In each outer wing of a drone, a rib 150 mm from the root must hold the thin skins to their section and pass their lift to the spar. From the root's leading edge, measured aft and up, the wing here runs from 6 to a rear wall at 283 mm and is about 43 mm deep inside 0.4 mm aluminium skins; the 21.9 mm spar crosses at 105, 10, and a 3 mm servo lead at about 205, 2. At 4 g this rib collects some 45 N, in damp air between -20 and 45 °C, and at two per aircraft 80 are wanted a year.

The rib is a flat profile that carries 45 N, so laser-cut plywood does it. At 3 mm thick its edge is wide enough to glue to the skins. The bond round the spar is π × 21.9 × 3 = 206 mm², which gives 0.2 MPa. Varnish keeps damp out.

The outline follows the section inside the skins with a 0.18 mm glue line. The wing tapers, so the profile is cut to its smaller, outboard side. A square laser edge then never pushes the skin out.

The spar's hole is 22.1 mm wide, so the rib threads along the tube and still locates on it.

Two long slots take out weight near mid-depth, where bending stress is low: 55 × 15 mm ahead of the spar and about 124 × 13 mm behind it. The rear one also passes the servo lead. The strips above and below them stay whole and back the skins.

CAD program (CadQuery, mm):

```python
"""Outer rib A. Flat; cut to the section at its outboard face."""

import math
import cadquery as cq

BOND = 0.18  # glue line
RIB_T = 3
SKIN = 0.4
NOSE_R = 10
CHIN_SLOPE = 10
CHIN_R = 25
WALL_R = 1.4
WING_TOP = [(30, 26, 19, 30), (17, 48, 28, 60), (8, 72, 41, 120), (1, 114, 62, 250)]  # slope of a flat, its end at root and tip, the radius behind it
BACK_SLOPE = -4.5
BACK_R = 250
REAR_SLOPE = -8.5
HINGE_HALF = 9  # half the thickness of wing, tailplane and fins at their rear wall
FLANK = 0.028  # slope of their flat flanks
SPAN = 2800
CENTRE_HALF, JOINT_GAP, TIP_CAP, DIHEDRAL = 512, 1, 30, 1.2
PANEL = SPAN / 2 - CENTRE_HALF - JOINT_GAP - TIP_CAP
ROOT_BOX, TIP_BOX, TIP_LEAD = 300, 174, 32  # leading edge to rear wall; set-back of the tip
AILERON_SWEEP = math.degrees(math.atan((ROOT_BOX - TIP_LEAD - TIP_BOX) / PANEL))
SPAR_X = 105
SPAR_Z = 13
OUTER_SPAR_D = 21.9


def sin(a):
    return math.sin(math.radians(a))


def cos(a):
    return math.cos(math.radians(a))


def tan(a):
    return math.tan(math.radians(a))


def inward(heading):
    return cq.Vector(heading.y, -heading.x)


def meet(a, slope_a, b, slope_b):
    """Where the flats through two points cross."""
    x = (b[1] - a[1] + a[0] * tan(slope_a) - b[0] * tan(slope_b)) / (tan(slope_a) - tan(slope_b))
    return x, a[1] + (x - a[0]) * tan(slope_a)


def behind_nose(slope):
    """Where the flat of this slope leaves the nose: above the chord if it rises."""
    return NOSE_R * (1 - abs(sin(slope))), math.copysign(NOSE_R * cos(slope), slope)


def panel_box(y):
    """Leading edge to rear wall of the outer wing, y from its root."""
    return ROOT_BOX + (TIP_BOX - ROOT_BOX) * y / PANEL


def panel_corners(y, ahead):
    """Corners (x, z, radius) of the wing's section, from the foot of a wall ahead of the rear one, round the nose to its top."""
    box, share = panel_box(y), y / PANEL
    flank = math.degrees(math.atan(FLANK * cos(AILERON_SWEEP)))
    chin = meet(behind_nose(-CHIN_SLOPE), -CHIN_SLOPE, (box, -HINGE_HALF), flank)
    rise = WING_TOP[0][0]
    nose = meet(behind_nose(rise), rise, chin, -CHIN_SLOPE)

    top = []
    last_x, last_z = behind_nose(rise)
    for slope, root, tip, r in WING_TOP:
        x = root + (tip - root) * share
        last_x, last_z = x, last_z + (x - last_x) * tan(slope)
        top.append((last_x, last_z, r))
    back = meet((last_x, last_z), BACK_SLOPE, (box, HINGE_HALF), REAR_SLOPE)

    return [
        (box - ahead, -HINGE_HALF - ahead * tan(flank), WALL_R),
        (*chin, CHIN_R),
        (*nose, NOSE_R),
        *top,
        (*back, BACK_R),
        (box - ahead, HINGE_HALF - ahead * tan(REAR_SLOPE), WALL_R),
    ]


def rolled(corners, inset):
    """The closed outline with rolled corners that lies inset further in."""
    points = [cq.Vector(x, z) for x, z, _ in corners]
    arcs = []
    for i, (_, _, r) in enumerate(corners):
        here = points[i]
        a = (here - points[i - 1]).normalized()
        b = (points[(i + 1) % len(points)] - here).normalized()
        reach = r * math.tan(a.getAngle(b) / 2)
        arcs.append((here - a * reach + inward(a) * inset, here + b * reach + inward(b) * inset))

    outline = cq.Workplane("XY").moveTo(arcs[-1][1].x, arcs[-1][1].y)
    for start, end in arcs:
        outline = outline.lineTo(start.x, start.y).tangentArcPoint((end.x, end.y), relative=False)
    return outline.close()


def panel_windows(y):
    lead = TIP_LEAD * y / PANEL
    x0, x1 = SPAR_X + 24, lead + panel_box(y) - 30
    return (
        cq.Workplane("XY")
        .moveTo(SPAR_X, SPAR_Z - y * tan(DIHEDRAL))
        .circle(OUTER_SPAR_D / 2 + 0.1)
        .moveTo((x0 + x1) / 2, 2)
        .slot2D(x1 - x0, 13)
        .moveTo((lead + SPAR_X) / 2 - 2, 3)
        .slot2D(SPAR_X - lead - 44, 15)
        .extrude(RIB_T)
    )


y = 150

out = y + RIB_T / 2
lap = SKIN + BOND
rib = (
    rolled(panel_corners(out, lap), lap)
    .extrude(RIB_T)
    .translate((TIP_LEAD * out / PANEL, 0, 0))
    .cut(panel_windows(y))
)

result = rib
```
